A hollow arch takes hoses and cables from the column of a gear hobbing machine over to its moving head. This is the arch's level top member.

Datum: the point where its axis meets that of the knee before it.
- The knee rises at 45 degrees from below. Its end face, 100 mm wide and 108 mm high, is cut on the plane that halves the angle.
- At 685 mm along the axis stands the flat side of the spout, 100 mm wide, with a 76 mm round opening on the axis. The spout runs square to this member and slopes down at 48 degrees; its upper end lies 70 mm from the opening's centre, measured along the slope.
- Inside run one 40 mm hose and eight lines of 6 to 12 mm. No edge may narrow their way.
- Spout and hanging lines weigh about 300 N, acting 735 mm from the datum.
- Oil mist outside; 12 a year.

The member has to be a duct and a bracket at once, and square tube is both. I take 100 x 100 x 3 mm in S235, which matches the knee's end face and leaves a 94 mm square passage, wider than the spout's opening.

Strength isn't the issue. 300 N at 735 mm makes 220 N m, and with a section modulus of 35,400 mm³ that is 6 N/mm². The 3 mm wall is there for easy welding.

The saw does all the shaping of the tube. One end is mitred at 22.5 degrees to meet the knee, so the top side is about 41 mm longer than the underside. The other end is square, 685 mm along the axis, and butts against the spout round its opening. The joint to the knee is welded all round. At the spout the bare tube wouldn't allow that: the spout slopes, so two opposite corners of the square end reach 18 mm past its edges and would leave openings of about 22 x 24 mm into the duct. A triangle of 3 mm plate, about 35 x 39 mm, closes each of these corners. It is tacked in flush with the end and reaches 10 mm behind the spout's side, past the rounded edge, so this joint too is welded all round, across both plates. The seams between plate and tube that stay in sight are welded as well. The plates end 40 mm from the axis, 2 mm outside the spout's opening, and so don't narrow the way of the lines. The arch is powder coated afterwards.

CAD program (OpenSCAD, mm):

```openscad
// Arch beam, standing on end: z runs along its axis from the datum to the spout, and x points down in the machine.

$fn = 96;

ARCH_TUBE = 100;
ARCH_POST_X = -555;
ARCH_KNEE = 130;
ARCH_END = 260;
ARCH_MITRE = 22.5;
SPOUT_SLOPE = 48;  // the spout runs down toward +x, and across toward +y
PLATE_EDGE = 40;  // from the axis: outside the spout's opening, and behind its flat side
eps = 0.01;

module rounded_square(size, r) {
    offset(r = r) offset(delta = -r) square(size, center = true);
}

module box_tube(size, span, wall = 3) {
    length = span[1] - span[0];
    translate([0, 0, span[0]])
        difference() {
            linear_extrude(length) rounded_square(size, 2 * wall);
            translate([0, 0, -eps])
                linear_extrude(length + 2 * eps) rounded_square(size - 2 * wall, wall);
        }
}

// Two plates, flush with the end at z, close the corners that reach past the sloping spout.
module corner_plates(size, z, wall = 3) {
    translate([0, 0, z - wall])
        linear_extrude(wall)
            difference() {
                rounded_square(size - wall, 1.5 * wall);
                rotate(90 - SPOUT_SLOPE)
                    square([2 * size, 2 * PLATE_EDGE], center = true);
            }
}

// Removes everything below a plane through z on the axis, tilted about y.
module mitre_cut(z, angle, size) {
    difference() {
        children();
        translate([0, 0, z])
            rotate([0, angle, 0])
                translate([-size / 2, -size / 2, -size])
                    cube(size);
    }
}

mitre_cut(0, -ARCH_MITRE, 2 * ARCH_TUBE)
    union() {
        box_tube(ARCH_TUBE, [-50, ARCH_END - ARCH_POST_X - ARCH_KNEE]);
        corner_plates(ARCH_TUBE, ARCH_END - ARCH_POST_X - ARCH_KNEE);
    }
```
